This plate joins a robot's column to its turntable. Datum: the column's axis, with the arm pointing along −Y.

- Above: a square steel tube, 254 mm wide with 7.9 mm wall.
- Below, in the turntable: M16 threads at x ±162, y −75, 0 and 75; at y 162, x −75, 0 and 75; at y −250, x −50, 0 and 50. Two 10 mm pins at (±162, −140).
- A 160 mm cable way stays open.
- Twelve bearing screws lie under the plate on a 316 mm circle, the first at 15°. A 10 mm key must reach them later.
- Bellows in front are held at (±118, −233) by M5 screws.
- Room: x from −194 to 202 mm; radius 287 mm.
- Loads in a crash stop: 8.7 kN m, tipping toward −Y, or 9.8 kN m of twist about the column's axis.

One per robot, 100 a year. The column must stand square.

Squareness matters more than strength here. Tipping about the front edge loads the hardest-worked screw with only about 3.6 kN.

The plate is S235, plasma cut from 25.4 mm stock and welded to the tube. After stress relief its underside is milled square to the column, which leaves 24 mm. The two pin holes are reamed to 10.03 mm then, so the column drops over the pins.

The outline is a disc of 280 mm radius, cut off at x ±190 and at y 190. That stays clear at both sides and carries the plate forward under the bellows, toward the load. Twelve 17.5 mm holes take the screws, which hold the twist by friction, about 4.2 kN each. Twelve 13 mm holes let the key through to the bearing's screws; four of them open inside the tube. Two blind M5 threads hold the bellows.

CAD program (CadQuery, mm):

```python
"""Column foot."""

from math import cos, radians, sin
import cadquery as cq

PITCH = {3: 0.5, 4: 0.7, 5: 0.8, 6: 1, 8: 1.25, 10: 1.5, 12: 1.75, 16: 2}
TAP_DRILL = {3: 2.5, 4: 3.3, 5: 4.2, 6: 5, 8: 6.8, 10: 8.5, 12: 10.2, 16: 14}
CLEAR = {3: 3.4, 4: 4.5, 5: 5.5, 6: 6.6, 8: 9, 10: 11, 12: 13.5, 16: 17.5}
DOWEL_SLIP = 10.03
TOOLING_HOLE = 6.6
TABLE_BORE = 160
RING_INNER_PCD = 316
RING_BOLTS = 12
COLUMN_FOOT_T, KEY_HOLE = 24, 13  # a key reaches each inner screw of the slewing ring through the foot
COLUMN_FOOT_R, COLUMN_FOOT_HALF = 280, 190
FOOT_TOOLING = [(x, y) for x in (-95, 95) for y in (-95, 95)]
COLUMN_BOLTS = [*[(x, y) for x in (-162, 162) for y in (-75, 0, 75)], *[(x, 162) for x in (-75, 0, 75)], *[(x, -250) for x in (-50, 0, 50)]]
COLUMN_DOWELS = [(-162, -140), (162, -140)]  # a round and a diamond pin
BELLOWS_FRONT = 225
FRAME_SCREW_X = 118
FRAME_LIP = 16


def polar(r, angle):
    return r * cos(radians(angle)), r * sin(radians(angle))


def circle_of(pcd, count, first=0):
    return [polar(pcd / 2, first + 360 * k / count) for k in range(count)]


def blind_taps(body, points, m, depth):
    """Threads of that depth, drilled three pitches deeper."""
    return (
        body.pushPoints(points).hole(m, depth)
        .pushPoints(points).hole(TAP_DRILL[m], depth + 3 * PITCH[m])
    )


INNER_SCREWS = circle_of(RING_INNER_PCD, RING_BOLTS, 15)
BELLOWS_FOOT_SCREWS = [(side * FRAME_SCREW_X, -BELLOWS_FRONT - FRAME_LIP / 2) for side in (-1, 1)]

outline = (
    cq.Workplane("XY")
    .center(0, COLUMN_FOOT_HALF - COLUMN_FOOT_R)
    .rect(2 * COLUMN_FOOT_HALF, 2 * COLUMN_FOOT_R)
    .extrude(COLUMN_FOOT_T)
)
foot = (
    cq.Workplane("XY")
    .circle(COLUMN_FOOT_R)
    .circle(TABLE_BORE / 2)  # cable way
    .extrude(COLUMN_FOOT_T)
    .intersect(outline)
)
foot = (
    foot.faces(">Z").workplane(origin=(0, 0, COLUMN_FOOT_T))
    .pushPoints(COLUMN_BOLTS).hole(CLEAR[16])
    .pushPoints(COLUMN_DOWELS).hole(DOWEL_SLIP)
    .pushPoints(INNER_SCREWS).hole(KEY_HOLE)
    .pushPoints(FOOT_TOOLING).hole(TOOLING_HOLE)
)
foot = blind_taps(foot, BELLOWS_FOOT_SCREWS, 5, 10)

result = foot
```
